Between a robot's gearbox and the customer's servo motor a part must centre the motor and carry its reaction, about 14 Nm at peak. From the gearbox's end face, the datum, a 90 mm pilot stands out 3.5 mm, four M6 threads lie on 104 mm at 30°, 120°, 210° and 300°, and a turning clamp hub of 55 mm reaches out to 32 mm, with its M6 clamp screw 19 mm out and 20 mm off centre, driven from the side. The motor has a 120 mm square flange, a 110 mm pilot up to 5 mm high, four holes for M8 on 130 mm at 45° and a 24 × 50 mm shaft; dust must stay out, and 80 are made a year.

The thickness follows from what stands inside. The clamp hub ends 32 mm out, the motor's pilot needs 5 mm, and 1 mm must stay between them, so the part is 38 mm thick. The shaft then passes through the whole hub.

I mill it from 6061 plate as a 120 mm square, like the motor's flange. Each face has its own pilot recess, and a 62 mm bore leaves 3.5 mm round the turning hub. The motor's recess is 5.5 mm deep: one of 5 mm would leave a 5 mm pilot no room, so the pilot could touch the floor before the flange sits flat. The 1 mm between pilot and hub stays as it is.

The M6 screws go in from the motor's side, with their heads sunk 20 mm so that the motor sits flat. They are turned 15° from the M8 threads, which leaves over 10 mm of metal between the holes.

A side port with a 14 mm core lets the clamp screw and its key through. Its outer 16 mm are threaded M16, so a plug keeps the dust out.

The model, in FreeCAD:

```python
"""Motor adapter."""

from math import cos, radians, sin
import FreeCAD as App
import Part
from FreeCAD import Vector


def polar(radius, angle, centre=(0, 0)):
    return (centre[0] + radius * cos(radians(angle)), centre[1] + radius * sin(radians(angle)))


def ring(diameter, count, start=0, centre=(0, 0)):
    return [polar(diameter / 2, start + 360 * k / count, centre) for k in range(count)]


PITCH = {5: 0.8, 6: 1, 8: 1.25, 10: 1.5, 12: 1.75, 16: 2}
CORE = {5: 4.2, 6: 5, 8: 6.8, 10: 8.5, 12: 10.2, 16: 14}
CLEAR = {5: 5.5, 6: 6.6, 8: 9}
SINK = {5: 10, 6: 11, 8: 14}
RUN_OUT = 2  # pitches of core hole under a blind thread
LEAD = 0.5  # lead-in chamfer
SEAT_PLAY = 0.06  # on a milled seat for a bought spigot
CLAMP_SCREW_Y = -20
ADAPTER, ADAPTER_T, ADAPTER_CORNER, ADAPTER_BORE = 120, 38, 6, 62
ADAPTER_PILOT, ADAPTER_GRIP = (90, 4), 18
ADAPTER_SCREWS = ring(104, 4, 30)
MOTOR_PILOT, MOTOR_SCREWS, MOTOR_THREAD = (110 + SEAT_PLAY, 5.5), ring(130, 4, 45), 16  # IEC 60072 flange FF130; 0.5 stays under a 5 mm pilot
PORT_Z, PORT_D, PORT_THREAD, PORT_DEEP = 19, 16, 16, 48

UP = Vector(0, 0, 1)
DOWN = Vector(0, 0, -1)


def counterbore(radius, sink_radius, sink_depth, depth, origin, direction):
    """A stepped hole that enters at origin and runs along direction."""
    hole = Part.makeCylinder(radius, depth, origin, direction)
    return hole.fuse(Part.makeCylinder(sink_radius, sink_depth, origin, direction))


def tapped(size, depth, origin, direction):
    """A blind thread with its core hole."""
    return counterbore(CORE[size] / 2, size / 2, depth, depth + RUN_OUT * PITCH[size], origin, direction)


def seat(diameter, depth, origin, direction):
    """A fitting bore with its lead-in."""
    bore = Part.makeCylinder(diameter / 2, depth, origin, direction)
    return bore.fuse(Part.makeCone(diameter / 2 + LEAD, diameter / 2, LEAD, origin, direction))


def motor_adapter_outline():
    a = ADAPTER / 2
    b = a - ADAPTER_CORNER
    points = [(a, -b), (a, b), (b, a), (-b, a), (-a, b), (-a, -b), (-b, -a), (b, -a)]
    points.append(points[0])
    return Part.Face(Part.makePolygon([Vector(x, y, 0) for x, y in points]))


part = motor_adapter_outline().extrude(Vector(0, 0, ADAPTER_T))
part = part.cut(seat(*MOTOR_PILOT, Vector(0, 0, ADAPTER_T), DOWN))
part = part.cut(Part.makeCylinder(ADAPTER_BORE / 2, ADAPTER_T))
part = part.cut(seat(*ADAPTER_PILOT, Vector(0, 0, 0), UP))
for x, y in MOTOR_SCREWS:
    part = part.cut(tapped(8, MOTOR_THREAD, Vector(x, y, ADAPTER_T), DOWN))
for x, y in ADAPTER_SCREWS:
    part = part.cut(
        counterbore(CLEAR[6] / 2, SINK[6] / 2, ADAPTER_T - ADAPTER_GRIP, ADAPTER_T, Vector(x, y, ADAPTER_T), DOWN)
    )
part = part.cut(
    counterbore(
        CORE[PORT_D] / 2, PORT_D / 2, PORT_THREAD, PORT_DEEP,
        Vector(ADAPTER / 2, CLAMP_SCREW_Y, PORT_Z), Vector(-1, 0, 0),
    )
)

result = part.removeSplitter()
Part.show(result)
```
